- Carries the free pulley at the far end of a belt slide. Datum: the belt's middle.
- Pulley: bore 8 mm, reaching from 6.35 mm on one side to 11.35 mm on the other. Two M3 set screws at right angles, 8.85 mm out on the longer side.
- Bearings: two sealed 696, clearance C3, 6 x 15 x 5 mm. Their outer rings slide in side plates and stop 17 mm either side of the datum.
- Shaft, pulley and both bearings must come out together once a side plate is off.
- Load: up to 150 N across the middle, at 100 rpm.
- Damp air, some splashes; 900 a year.

The bearings have to leave with the shaft, so they are pressed on it and slide in the plates. The journals are ground to 6.008 mm for that press fit. It widens the inner rings a little, and the C3 clearance makes room for that.

The bearings' stops are 34 mm apart. Shoulders 11.9 mm either side of the middle put the outer faces of the bearings 33.8 mm apart. The 0.2 mm of float means the plates never squeeze them.

Between the shoulders the shaft is 7.98 mm, which slips into the pulley. 150 N at mid-span gives 75 × 14.4 = 1,080 N mm, or about 22 MPa, so stiffness and strength are no issue. I choose 303 because it turns freely and resists damp.

One flat, 0.5 mm deep and 6 mm long, starts at the shoulder and lies under one set screw. It stops the pulley turning and keeps the screw's burr below the bore. The second screw bears on the round. Both ends have 0.5 mm chamfers to start the bearings.

The model, in CadQuery:

```python
"""Idler shaft."""

import cadquery as cq

SEAT_W = 26
PILOT_H = 1
BEARING_BORE = 6
BEARING_W = 5
SHAFT_D = 8
SHAFT_PLAY = 0.02
SHAFT_FLOAT = 0.1
SHAFT_LEAD = 0.5
FLAT = 0.5
JOURNAL_D = BEARING_BORE + 0.008  # journals ground to m5 for the bearings
SHAFT_SHOULDER = SEAT_W / 2 - PILOT_H - SHAFT_FLOAT
SHAFT_END = SHAFT_SHOULDER + BEARING_W
HUB_FLAT_L = 6

radius = (SHAFT_D - SHAFT_PLAY) / 2
journals = (
    cq.Workplane("XY")
    .cylinder(2 * SHAFT_END, JOURNAL_D / 2)
    .edges("%CIRCLE")
    .chamfer(SHAFT_LEAD)
)
body = cq.Workplane("XY").cylinder(2 * SHAFT_SHOULDER, radius)

# only one here, under one set screw
flat = (
    cq.Workplane("XY")
    .box(SHAFT_D, SHAFT_D, HUB_FLAT_L, centered=(False, True, False))
    .translate((FLAT - SHAFT_D / 2 - SHAFT_D, 0, SHAFT_SHOULDER - HUB_FLAT_L))
)

result = journals.union(body).cut(flat)
```
